- Closes a cleaning opening in the rear wall of a countertop food machine. Staff open it by hand to wipe out starch behind a moving tray.
- Datum: centre of the opening, on the wall's flat outer face.
- Opening: 208 mm wide, 38 mm high, corners of 4 mm radius.
- Two M4 threads in the wall, 116 mm left and right of the datum at mid-height, take hand screws with 12 mm heads.
- Keep clear of air slots that begin 46 mm below the datum and of a peg head 59 mm above it.
- No load beyond the screws and a wiping hand. Splashes of water and starch.
- 1,000 a year.

The cover only has to overlap the opening and survive wet cleaning, so it is a flat plate of 304 stainless, laser-cut with no bends.

- **Size:** 250 × 46 mm. It overlaps the opening by 4 mm above and below and by 21 mm at each end, where the screws need room. It stays 23 mm clear of the air slots.
- **Thickness:** 1.21 mm. It carries no load, and the wall backs it all round.
- **Holes:** two of 4.5 mm at ±116 mm, 9 mm from the ends. The 0.5 mm of clearance lets both screws start by hand.
- **Corners:** 4 mm radius, so that they don't catch a cloth or a finger.

The plate is symmetrical and can't be put back the wrong way round.

The part in CadQuery (millimetres):

```python
"""Hatch."""

import cadquery as cq

THIN = 1.21
CLEAR = {2: 2.4, 3: 3.4, 4: 4.5, 5: 5.5}
LEFT, RIGHT = -1, 1
SIDES = (LEFT, RIGHT)
HATCH_W, HATCH_ZS, HATCH_SCREW_X = 250, (93, 139), 116


hatch = (
    cq.Workplane("XY")
    .box(HATCH_W, HATCH_ZS[1] - HATCH_ZS[0], THIN, centered=(True, True, False))
    .edges("|Z")
    .fillet(4)
    .faces(">Z")
    .workplane(origin=(0, 0, THIN))
    .pushPoints([(side * HATCH_SCREW_X, 0) for side in SIDES])
    .hole(CLEAR[4])
)

result = hatch
```
